Eleven of these first-mating contacts sit in each server drive's plug, 5.5 million a year, and each may carry 0.7 A while a sprung socket contact slides along it and pushes it backward. Measured from the middle of the tongue's root, x toward the socket and z toward the board, the plastic has a passage 0.88 mm wide and 0.31 high from x −2.2 to 0, and a groove on to x 4.4 in the tongue's lower face at z −0.615. The contact goes in from behind at 1.27 pitch and is soldered to the board's underside at z 2.5, on a land from x −5.4 to −6.9; another row's tails occupy the space from x −3.0 to −4.5 above it.

The contact must conduct, bend and be made by the million, so it is stamped from 0.3 brass strip, C260. The blade is gold over nickel for sliding, and the tail is tinned for solder.

The blade is 0.84 wide, a sliding fit in the passage, and lies flush with the tongue's face out to x 4.4. Its tip corners are cut by 0.1. The neck and tail are 0.65 wide: 0.7 A through 0.195 mm² is 3.6 A/mm².

Two barbs, 0.98 across, bite 0.1 into the plastic in total. They slope toward the tip, so the contact goes in from behind, and their steep faces resist the socket's backward push.

The tail runs straight back under the other row, turns up at x −5.4 and ends in a flat foot against the board. Both bends have an inside radius of 0.3, one strip thickness, to avoid cracking.

The part in OpenSCAD (millimetres):

```openscad
// Long wide contact.

$fn = 96;

PLUG_Z = 3.5;
PLUG_H = 5.4;
PLUG_BACK = 2.2;
TONGUE_T = 1.23;
WIDE_T = 0.3;  // strips; the wide contacts carry the supply
WIDE = [0.84, 0.65, 0.65];  // blade, neck, tail
LONG = 4.4;
NECK_L = 1.6;
TIP_CHAMFER = 0.1;
WIDE_PITCH = 1.27;
FOOT_L = 1.5;
SEAT_PLAY = 0.04;
BARB_L = 0.6;  // barbs bite into the body by GRIP across
BARB_FROM = -1.8;
GRIP = 0.1;
FAR_RISER = -5.4;  // where the tails turn up to the board
BOARD_Z = 6.0;

WIDE_Z = -TONGUE_T / 2;
SOLDER_Z = BOARD_Z - PLUG_Z;

thick = WIDE_T;
low = WIDE_Z;  // undersides of the blade and the foot
high = SOLDER_Z - thick;
inner = thick;  // bend radii
outer = 2 * thick;
tail_end = FAR_RISER - FOOT_L;
back = FAR_RISER - thick / 2;  // faces of the riser
front = FAR_RISER + thick / 2;

// Widths along a shank with two barbs, from start toward the end that enters first.
function barbs(start, width) =
    let (crest = width + SEAT_PLAY + GRIP)
    [for (s = [[0, width], [0, crest], [1, width], [1, crest], [2, width]])
        [start + s[0] * BARB_L, s[1]]];

// Half a contact's flat outline, from the end of its tail to its tip.
function contact_outline(tail_end) =
    let (
        blade = WIDE[0],
        neck = WIDE[1],
        tail = WIDE[2],
        steps = concat(
            [[tail_end, tail], [-PLUG_BACK, tail], [-PLUG_BACK, blade]],
            barbs(BARB_FROM, blade),
            [[0, neck], [NECK_L, neck],
             [NECK_L + TIP_CHAMFER, blade], [LONG - TIP_CHAMFER, blade],
             [LONG, blade - 2 * TIP_CHAMFER]]
        )
    )
    [for (s = steps) [s[0], s[1] / 2]];

// Points of a quarter bend, from angle a to angle b.
function bend(center, r, a, b) =
    let (n = $fn / 4)
    [for (i = [0:n])
        let (t = a + (b - a) * i / n)
        center + r * [cos(t), sin(t)]];

// Side view of the bent strip, extruded across the contact.
module strip() {
    lower = [back + outer, low + outer];  // bend centres
    upper = [back - inner, high - inner];

    rotate([90, 0, 0])
        linear_extrude(height = 2 * WIDE_PITCH, center = true)
            polygon(concat(
                [[LONG, low]],
                bend(lower, outer, 270, 180),
                bend(upper, inner, 0, 90),
                [[tail_end, high], [tail_end, high + thick]],
                bend(upper, outer, 90, 0),
                bend(lower, inner, 180, 270),
                [[LONG, low + thick]]
            ));
}

// Plan view of the contact, extruded through its full height.
module outline() {
    half = contact_outline(tail_end);

    linear_extrude(height = 2 * PLUG_H, center = true)
        polygon(concat(
            [for (p = half) [p[0], -p[1]]],
            [for (i = [len(half) - 1:-1:0]) half[i]]
        ));
}

intersection() {
    strip();
    outline();
}
```
